Under a load-bearing hatch run four main ribs, each 25 mm thick and 130 mm deep, at 256 mm centres. A 25 t load on a small base stands on the inner two. Please design the short piece that is welded between neighbouring ribs and passes part of that load to the outer ones.

In the worst case a piece carries 31 kN of shear or, between the inner ribs, 7.9 kN m. Its top meets the underside of the hatch plate, which is welded to the ribs by fillet seams along both sides. Battery gas must still get past it, directly under the plate. Insulated battery terminals come up to 140 mm below the plate. Six go into each cart, so 240 a year.

The gap between two ribs is 256 - 25 = 231 mm, and that is the length. I make it 130 mm deep, level with the main ribs, which leaves 10 mm over the terminals.

Both top corners are cut off by 20 mm. The cuts clear the seams between ribs and plate, and leave a way for gas under the plate. They also make the ends the weakest place, with 110 mm of depth left. In 20 mm plate the stress there is 7.9e6 / (20 x 110² / 6) = 196 MPa, against a yield of 225 for S235 of that thickness. A 15 mm plate would reach 261 MPa.

It is a flat laser-cut blank with no holes. Either face may point forward, as long as the cut corners meet the plate.

CAD program (CadQuery, mm):

```python
"""Hatch cross rib. It shares a compact load among the four ribs; its snipes clear their seams and let the gas along under the plate. Drawn lying flat, with its top toward +y."""

import cadquery as cq

tray_beam_y = 550
cross_web_t = 20
stringer_xs = (-384, -128, 128, 384)
bay_end = tray_beam_y - cross_web_t / 2  # half the clear length of the battery bay under the hatch
hatch_rib = (2 * bay_end - 10, 130, 25)
cross_rib_t = 20
cross_rib_snipe = 20

result = (
    cq.Workplane("XY")
    .rect(stringer_xs[1] - stringer_xs[0] - hatch_rib[2], hatch_rib[1])
    .extrude(cross_rib_t)
    .edges("|Z and >Y")
    .chamfer(cross_rib_snipe)
)
```
